A USB stick of 72.5 x 27 x 14 mm and 32 g lies on edge along the side of a display case on a prosthetic forearm, and this piece holds its front end; a second holder latches the rear. Measured from the stick's long axis, the case's flat plastic wall is 9.3 mm away, 1.8 mm thick, with two 3.4 mm holes 8 mm above and below the axis, 2.2 mm behind the stick's front end. The stick slides in from the rear, and plugging in its lead pushes it forward with up to 35 N. Indoor use, 20 a year.

The plug's push sets the shape: the loop is closed at its front by a 1.2 mm web, and the stick's end bears on it. The 35 N then passes into the case wall through a flat foot of about 180 mm², which is 0.2 MPa of shear on the glue; the 9.3 mm lever adds about 1.6 MPa of peel at the foot's edge. Two 3 mm pegs, 1.6 mm long, place the band while the glue sets and stay within the wall's thickness.

The loop is 6.8 mm wide, with a 1.7 mm floor and 1.45 mm walls at its top and outer side. Its opening leaves 0.25 mm beside and above the stick, enough to slide it in by hand without much rattle, and the stick rests on the loop's floor.

It is printed solid in PETG, standing on the closed end. The web forms flat on the bed and the walls rise from it. The two pegs stand out sideways, 1.9 mm above the bed, and each needs a small support.

The model, in build123d:

```python
"""Front band."""

import math
from build123d import *

CUT = Mode.SUBTRACT
X = (1, 0, 0)
Y = (0, 1, 0)
CASE = (91, 62)
CASE_WALL = 1.8
STICK, STICK_AT = (72.5, 14, 27), (113.05, 40.3, 88.5)
BAND_WIDTH, BAND_WALL, BAND_X, BAND_PEGS = 6.8, 1.7, (79, 129.5), (-8, 8)
BAND_PLAY, STICK_CATCH = 0.25, (8, 0.8, 3)                                      # the catch is on the second holder only, not on this band: width, barb and ramp


def outline(*corners):
    """A polygon; a third number rounds that corner."""
    points, ends = [Vector(c[0], c[1]) for c in corners], []
    for k, corner in enumerate(corners):
        here, r = points[k], corner[2] if len(corner) > 2 else 0
        a, b = (points[k - 1] - here).normalized(), (points[(k + 1) % len(points)] - here).normalized()
        half = math.radians(a.get_angle(b)) / 2
        ends.append((here + a * (r / math.tan(half)), here + (a + b).normalized() * (r / math.sin(half) - r), here + b * (r / math.tan(half))) if r else (here,))
    edges = []
    for end, following in zip(ends, ends[1:] + ends[:1]):
        if len(end) > 1:
            edges.append(Edge.make_three_point_arc(*end))
        edges.append(Edge.make_line(end[-1], following[0]))
    return Face(Wire(edges))


def disc(r, u=0, v=0):
    return Face(Wire.make_circle(r, Plane((u, v, 0))))


def rect(u0, u1, v0, v1, r=0, below=None):
    low = r if below is None else below
    return outline((u0, v0, low), (u1, v0, low), (u1, v1, r), (u0, v1, r))


def along_x(sketch, x0, x1, mode=Mode.ADD):
    """Extrudes a sketch drawn in y and z."""
    return extrude(Plane.YZ.offset(x0) * sketch, x1 - x0, X, mode=mode)


def along_y(sketch, y0, y1, mode=Mode.ADD):
    """Extrudes a sketch drawn in x and z."""
    return extrude(Plane.XZ.offset(-y0) * sketch, y1 - y0, Y, mode=mode)


closed = True

foot, half, floor = CASE[1] / 2 - STICK_AT[1], BAND_WIDTH / 2, -STICK[2] / 2
with BuildPart() as p:
    along_x(rect(foot, STICK[1] / 2 + BAND_WALL, -STICK[2] / 2 - BAND_WALL, STICK[2] / 2 + BAND_WALL, 2), -half, half)
    along_x(rect(-STICK[1] / 2 - BAND_PLAY, STICK[1] / 2 + BAND_PLAY, floor, STICK[2] / 2 + BAND_PLAY, 1.5), -half + 1.2 * closed, half, CUT)
    if not closed:
        wide, barb, ramp = STICK_CATCH
        end = STICK_AT[0] + STICK[0] / 2 + BAND_PLAY - BAND_X[1]
        along_y(outline((half, floor), (half, floor - BAND_WALL), (end + ramp, floor - BAND_WALL), (end + ramp, floor - 0.4), (end + 0.6, floor + barb), (end, floor + barb), (end, floor)), -wide / 2, wide / 2)
    for z in BAND_PEGS:
        along_y(disc(1.5, 0, z), foot - CASE_WALL + 0.2, foot)

result = p.part
```
